A robot's 12 V battery is pushed up from below through an opening in the base, onto which a hatch is then screwed. This part spans the battery from above and holds it down when the robot is carried or turned over.

Datum: the centre of the opening, on the base's top face; x across the robot.

- Base: 10 mm thick, opening 98.5 x 44.5.
- Battery: 97 x 43, 560 g, top at 42. A foam pad, 15 wide and 4 thick when squeezed, lies on it.
- Terminals and leads occupy the battery's top from 12 mm ahead of the middle.
- Base holes for M3: x ±67 to fix this part, and x ±57.5 where the hatch's screws come up. Those need a thread that can't turn or fall out, as no spanner reaches it later.
- A shelf's screws hang at 60.
- The body's side plates stand on the base, with their inner faces at x ±72.5.
- 300 a year.

Upside down, the battery weighs 5.5 N, so thin sheet is enough: aluminium 5052, 1.52 mm, which bends without cracking at an inside radius equal to its thickness. It is laser cut as a strip and gets four bends.

The strip is 16 wide. That covers the 15 mm foam and stays 4 mm clear of the terminals. Inside, the hoop is 98.5 wide, flush with the opening, so the battery slides up between its legs. It is 46 high: the battery's 42 plus 4 for the foam. Its top lies at 47.5, well under the shelf.

The feet reach to x ±71.5. Each has a 3.4 hole at 67 for the fixing screw, and a 4.2 hole at 57.5 for a self-clinching M3 nut, which takes the hatch's screw. The nut's hole starts 3 mm beyond the bend, where the sheet is flat.

The model, in FreeCAD:

```python
"""Battery strap."""

import math

import FreeCAD as App
import Part
from FreeCAD import Vector

M3_HOLE = 3.4
CLINCH_HOLE = 4.2
BASE_T = 10
BATTERY_L = 97
BATTERY_W = 43
BATTERY_H = 52
BATTERY_PLAY = 1.5
WELL = (BATTERY_L + BATTERY_PLAY, BATTERY_W + BATTERY_PLAY)
HATCH_HOLE_X = 57.5
STRAP_W, STRAP_END, STRAP_HOLE_X, STRAP_CORNER_R = 16, 71.5, 67, 3
FOAM_FITTED = 4
SHEET_T, SHEET_R = 1.52, 1.52


def both_sides(points):
    return [(side * x, y) for side in (-1, 1) for x, y in points]


def rounded_polygon(corners):
    """A face in the XZ plane through square corners (x, z) or (x, z, radius)."""
    points = [Vector(c[0], 0, c[1]) for c in corners]
    bends = []
    for i, corner in enumerate(corners):
        p = points[i]
        if len(corner) == 2:
            bends.append((p,))
            continue
        radius = corner[2]
        back = (points[i - 1] - p).normalize() * radius
        ahead = (points[(i + 1) % len(points)] - p).normalize() * radius
        middle = p + (back + ahead) * (1 - math.sqrt(0.5))
        bends.append((p + back, middle, p + ahead))

    edges = []
    for i, bend in enumerate(bends):
        edges.append(Part.LineSegment(bends[i - 1][-1], bend[0]).toShape())
        if len(bend) == 3:
            edges.append(Part.Arc(*bend).toShape())
    return Part.Face(Part.Wire(edges))


STRAP_X, STRAP_H = WELL[0] / 2, BATTERY_H + FOAM_FITTED - BASE_T  # inside the strap

t, r = SHEET_T, SHEET_R
lower = [(STRAP_END, 0), (STRAP_X, 0, r + t), (STRAP_X, STRAP_H, r)]
upper = [(STRAP_X + t, STRAP_H + t, r + t), (STRAP_X + t, t, r), (STRAP_END, t)]
half = lower[::-1] + upper[::-1]
section = rounded_polygon(half + [(-x, *rest) for x, *rest in half[::-1]])
section.translate(Vector(0, -STRAP_W / 2, 0))
strap = section.extrude(Vector(0, STRAP_W, 0))

ends = [
    e
    for e in strap.Edges
    if abs(abs(e.CenterOfMass.x) - STRAP_END) < 1e-4 and abs(e.Length - t) < 1e-4
]
strap = strap.makeFillet(STRAP_CORNER_R, ends)

for hole_x, d in ((STRAP_HOLE_X, M3_HOLE), (HATCH_HOLE_X, CLINCH_HOLE)):
    for x, y in both_sides([(hole_x, 0)]):
        strap = strap.cut(Part.makeCylinder(d / 2, t, Vector(x, y, 0)))

result = strap
Part.show(result)
```
